We need the plate that carries one wheel's gearbox on a radio mower's chassis, 1,200 a year. One shape must serve all four corners.

Datum: the axle, in the face where the gearbox seats; x across, y up.
- The gearbox is held by four M6 screws put in from outside, at (0, 92), (-58, 34) and (±50.2, -29). Nobody can reach behind to hold a nut.
- Its 80 mm motor passes inward through the plate, centred at (15, 40.9).
- The 3 mm deck has its top at y -8. It may be slotted up to 150 mm long for the plate.
- A 25 mm square tube butts on the inner face, centred at (0, 116).

Stay between y -80 and 150. At worst the ground pushes the tyre up with 417 N and outward with 334 N, 121 mm outboard and 140 mm below the axle. Wheel torque peaks at 50 N m. It gets wet and muddy.

About the top screw, the ground forces add up to 417 × 0.121 + 334 × 0.232 = 128 N m, which tries to peel the gearbox off at the bottom. The lower two screws lie 121 mm under the top one, so each pulls about 530 N.

With no room for nuts, the plate itself is tapped. At 6 mm thick it gives M6 one diameter of thread. S235 welds readily to the deck and the tube.

The outline is laser cut. It is 140 mm wide from 66 mm below the axle to 70 above, which takes the screws and leaves 14 mm of steel beside the motor hole. From there it narrows to 50 mm at y 134, still wider than the tube all the way up. The motor hole is 82 mm, 1 mm clear all round. Corners are rounded to 5 mm. The screw threads are tapped after welding, so that heat can't spoil them.

CAD program (CadQuery, mm):

```python
"""Drive plate."""

import math
import cadquery as cq


def sin(degrees):
    return math.sin(math.radians(degrees))


def cos(degrees):
    return math.cos(math.radians(degrees))


def on_circle(d, angles, centre=(0, 0)):
    return [(centre[0] + d / 2 * cos(a), centre[1] + d / 2 * sin(a)) for a in angles]


ARCH_RISE = 34
MOUNT_T = 6
MOUNT_W = 140
MOUNT_TOP_W = 50
MOUNT_BELOW = 66
MOUNT_SHOULDER = 70
MOUNT_ABOVE = 134
MOTOR_PLAY = 1
EAR_R = 58
FIRST_MODULE, MOTOR_TEETH, FIRST_TEETH = 0.8, 10, 75
SECOND_MODULE, LAY_TEETH, OUTPUT_TEETH = 1.25, 12, 72
LAY_ANGLE, MOTOR_ANGLE = 110, -3 * 360 / FIRST_TEETH  # from the axle to the layshaft, and from there to the motor
LAY_AT, = on_circle(SECOND_MODULE * (LAY_TEETH + OUTPUT_TEETH), [LAY_ANGLE])
MOTOR_AT, = on_circle(FIRST_MODULE * (MOTOR_TEETH + FIRST_TEETH), [MOTOR_ANGLE], LAY_AT)
MOUNT_BOLTS = on_circle(2 * EAR_R, (90, 180), (0, ARCH_RISE)) + on_circle(2 * EAR_R, (210, 330))  # through into the drive plate
MOTOR_D = 80

half = [(MOUNT_W / 2, -MOUNT_BELOW), (MOUNT_W / 2, MOUNT_SHOULDER), (MOUNT_TOP_W / 2, MOUNT_ABOVE)]
plate = (  # origin on the axle, in the gearbox's seat
    cq.Workplane("XY")
    .polyline(half + [(-x, y) for x, y in half[::-1]])
    .close()
    .extrude(-MOUNT_T)
    .edges("|Z")
    .fillet(5)
    .pushPoints([MOTOR_AT])
    .hole(MOTOR_D + 2 * MOTOR_PLAY)
    .pushPoints(MOUNT_BOLTS)
    .hole(6)  # M6
)

result = plate
```
